Wanted: 3,360 road wheels a year for a tracked robot. They run in pairs, one each side of the track's guide lugs. Distances are from the track's centre plane.

The axle's centre is 97 above the ground and the track is 26 thick. The axle is 20 in diameter to 55, then has an M16 thread from 58 to 82. A bearing's inner ring, 27 outside, ends at 20 and must be clamped by the wheel. The suspension arm's hub, 56 across, reaches to 25, with a 36 mm opening round the bearing.

The lugs' outer faces are at 35.5. When the robot turns on the spot, they push outward on the rim of one wheel with 840 N. Neighbouring axles come as close as 144 when one wheel rides over a bump. The wheels run in mud, water and powder.

The numbers pay for a die, so the wheel is cast in A380, then bored to 20.03 and powder coated. The bore and both ends of the hub are masked: a coat of 0.07 mm would close the bore to 19.89, too small for the axle, and on the ends it would creep and slacken the nut's clamp.

The axle's height less the track gives a radius of 71, so the wheel is 142 across. The rim runs from 38 to 66, which leaves the lugs 2.5 mm of play.

A narrow hub reaches in to 20 and presses on the bearing's inner ring. Its end is 26.5 across, so it touches neither the seal nor the arm. Outside it ends at 58, past the axle's full diameter, so the nut clamps it.

The lugs' push bends the web most near the hub. The web therefore grows from 4 mm at the rim to 6 at the hub, on its inner face.

The die parts at the web's middle, where the rim is widest, so both sides draw freely. Six tapered 22 mm holes save metal.

CAD program (FreeCAD, mm):

```python
"""Road wheel."""

from math import cos, radians, sin

import FreeCAD as App
import Part
from FreeCAD import Vector

WHEEL_D, WHEEL_IN, WHEEL_OUT, WHEEL_HUB_OUT, WHEEL_HOLES = 142, 38, 66, 58, (6, 86, 22)
WEB_TAPER = 2
HUB_SEAT = 20
UP = Vector(0, 0, 1)
DOWN = Vector(0, 0, -1)


def polar(r, angle):
    return r * cos(radians(angle)), r * sin(radians(angle))


def circle_of(count, pcd):
    return [polar(pcd / 2, k * 360 / count) for k in range(count)]


def outline(points):
    return Part.Face(Part.makePolygon(points + points[:1]))


def turn(*profile):
    """Revolves a closed profile of (diameter, z) about the z axis."""
    return outline([Vector(d / 2, 0, z) for d, z in profile]).revolve(Vector(0, 0, 0), UP, 360)


def wheel_blank(bore):
    """The die casting, parted at the middle of its web."""
    web, lean = (WHEEL_IN + WHEEL_OUT) / 2, 0.5
    count, pcd, hole = WHEEL_HOLES
    blank = turn(
        (bore, HUB_SEAT), (26.5, HUB_SEAT), (27.5, HUB_SEAT + 2),
        (30, web - 4 - WEB_TAPER), (34, web - 2 - WEB_TAPER),
        (WHEEL_D - 14, web - 2), (WHEEL_D - 10, web - 4),
        (WHEEL_D - 9, WHEEL_IN), (WHEEL_D - 3, WHEEL_IN), (WHEEL_D - lean, WHEEL_IN + 1.2),
        (WHEEL_D, web), (WHEEL_D - lean, WHEEL_OUT - 1.2), (WHEEL_D - 3, WHEEL_OUT), (WHEEL_D - 9, WHEEL_OUT),
        (WHEEL_D - 10, web + 4), (WHEEL_D - 14, web + 2),
        (35, web + 2), (31, web + 4), (30.5, WHEEL_HUB_OUT), (bore, WHEEL_HUB_OUT),
    )
    holes = [
        Part.makeCone(hole / 2, hole / 2 + 0.2, 2 + WEB_TAPER, Vector(x, y, web), way)
        for x, y in circle_of(count, pcd)
        for way in (UP, DOWN)
    ]
    return blank.cut(holes)


result = wheel_blank(20.03)
Part.show(result)
```
